- A pull for drawing a loaded rack out of a freezer. It hangs against the end wall by its own weight and swings out to at least 90°.
- Datum: the level pivot axis, 3.3 mm off the wall, midway between two posts.
- The posts are 9 mm wide, 97 mm between centres, with 4.5 mm cross holes. They are slipped on to the handle before they are welded to the wall.
- A gloved hand 90 mm wide pulls with 200 N. No lasting bend.
- A fingertip must get behind the hanging handle.
- Room while it hangs: 33 mm out from the wall; the freezer shelf is 95 mm below the axis.
- Frost at -80 °C, autoclave at 121 °C.
- Make 2,000 a year.

A bail bent from one wire needs no separate pivot pins: its ends turn inward and enter the posts. A CNC wire bender makes it from 4 mm 304, cold drawn to 690 MPa at yield.

The legs are 116 mm apart, which leaves 104 mm of straight bar for the hand. Taken as simply supported, the bar sees 100 × (58 − 22.5) / 6.28 = 565 MPa. A 3 mm wire would see 1,340 MPa.

The legs drop 48 mm, which puts the bar 54 mm from the pivot, for gloved fingers. Each leg is cranked 24 mm outward, at 60°, below a knee 17 mm down. The knee rests on the wall and the bar hangs 20.7 mm clear of it; a gloved fingertip needs about 20 mm. Straight legs would leave only 1.3 mm behind the bar. A 6 mm crank at 35° on legs that drop 40 mm would leave 4 mm, which is 16 mm too little. The lower knees stand 26 mm out from the wall, within the 33 mm of room.

Under a pull, the knees lie up to 7.7 mm off the line from the pivot to the bar, which bends each leg to 100 × 7.7 / 6.28 = 123 MPa.

The 6 mm bends begin 1 mm inside the posts' outer faces, so the posts keep the legs apart under a pull. The ends reach 1 mm past the posts' inner faces.

The model, in build123d:

```python
"""Handle."""

from math import radians, tan
from build123d import *

WIRE_CHAMFER = 0.5
HANDLE_WIRE, HANDLE_BEND = 4, 6
HANDLE_SPAN, HANDLE_DROP, HANDLE_PIN = 116, 48, 15
KNEE, CRANK, CRANK_ANGLE = 17, 24, 60  # room for a gloved fingertip behind the hanging bar
LOWER_KNEE = KNEE + CRANK / tan(radians(CRANK_ANGLE))
LEG_Y = HANDLE_SPAN / 2
HANDLE_LEG = [(0, LEG_Y - HANDLE_PIN, 0), (0, LEG_Y, 0), (0, LEG_Y, -KNEE),
              (CRANK, LEG_Y, -LOWER_KNEE), (CRANK, LEG_Y, -HANDLE_DROP)]
HANDLE_PATH = HANDLE_LEG + [(x, -y, z) for x, y, z in reversed(HANDLE_LEG)]
diameter = HANDLE_WIRE
corners = HANDLE_PATH
radius = HANDLE_BEND

with BuildPart() as wire:
    with BuildLine() as path:
        FilletPolyline(*corners, radius=radius)
    with BuildSketch(Plane(corners[0], z_dir=Vector(corners[1]) - Vector(corners[0]))):
        Circle(diameter / 2)
    sweep(path=path.wire())
    chamfer([end.edge() for end in wire.faces().filter_by(GeomType.PLANE)], WIRE_CHAMFER)

result = wire.part
```
